- A bracket that holds a sprung hanger beside a gripper's frame.
- Datum: the hanger's vertical axis, at the height of the frame's top.
- Frame: a 60 x 60 slotted profile, its centre line 68 away. Two slots in its top, 30 apart, take M6 nuts anywhere along them.
- Hanger barrel: comes from below, with a flange of 72 and a spigot of 39.95 diameter, 18 long. Three M5 threads in the flange lie on a 56 circle. A bush with a 28 flange is pressed in from above and sits on the spigot's end.
- The barrel must stand square, since a plunger slides in it.
- Load: up to 400 N downwards on the hanger's axis, several times a minute.
- Wood dust. 360 a year.

The load is small. 400 N acts 38 mm outside the profile's edge, about 15 N·m, and across a section of 90 x 18 mm that is only 3 MPa. So stiffness and fit settle the shape, not strength.

I take 18 mm of 6061 plate because the spigot is that long, so its end comes level with the top face. The 40 mm bore centres the barrel, but its 0.05 mm of play over 18 mm would let the spigot lean by about 0.16°. What keeps the barrel square is its 72 mm flange, which the three M5 screws pull up against the plate's underside. The bore and the underside are the precise features, so the plate is milled, with the underside flat and the seat bored square to it.

The end round the barrel is a half circle of 45 mm radius, which covers the 72 mm flange. The other end runs straight across the full profile.

Two M6 screws hold the plate, one in each slot and 56 mm apart along the profile. Set diagonally like this, they stop it turning as well as sliding. All five heads are sunk 6 mm, which leaves 12 mm of metal under them.

CAD program (OpenSCAD, mm):

```openscad
// Hanger plate.

$fn = 96;

CLEAR = [[5, 5.5], [6, 6.6]];  // screw size, clearance hole diameter
SINK = [[5, 10], [6, 11]];     // screw size, counterbore diameter
MEMBER = 60;
MEMBER_GAUGE = 704;
SLOT_PITCH = 30;
HANGER_SPAN = 840;
HANGER_W = 90;
HANGER_T = 18;
HANGER_SCREW_X = 28;
HANGER_SINK = 6;
HANGER_CORNER = 6;
BARREL_SPIGOT = 40;
BARREL_PCD = 56;
HANGER_REACH = (HANGER_SPAN - MEMBER_GAUGE) / 2;
eps = 0.01;

module outline() {
    hull() {
        circle(d = HANGER_W);
        for (s = [-1, 1])
            translate([s * (HANGER_W / 2 - HANGER_CORNER), HANGER_REACH + MEMBER / 2 - HANGER_CORNER])
                circle(r = HANGER_CORNER);
    }
}

// Screw hole through the plate, counterbored from the top face.
module counterbore(size) {
    translate([0, 0, -eps])
        cylinder(d = lookup(size, CLEAR), h = HANGER_T + 2 * eps);
    translate([0, 0, HANGER_T - HANGER_SINK])
        cylinder(d = lookup(size, SINK), h = HANGER_SINK + eps);
}

module plate() {
    difference() {
        linear_extrude(height = HANGER_T)
            outline();

        translate([0, 0, -eps])
            cylinder(d = BARREL_SPIGOT, h = HANGER_T + 2 * eps);

        for (k = [0 : 2])
            rotate([0, 0, 30 + k * 120])
                translate([BARREL_PCD / 2, 0, 0])
                    counterbore(5);

        for (s = [-1, 1])
            translate([s * HANGER_SCREW_X, HANGER_REACH + s * SLOT_PITCH / 2, 0])
                counterbore(6);
    }
}

plate();
```
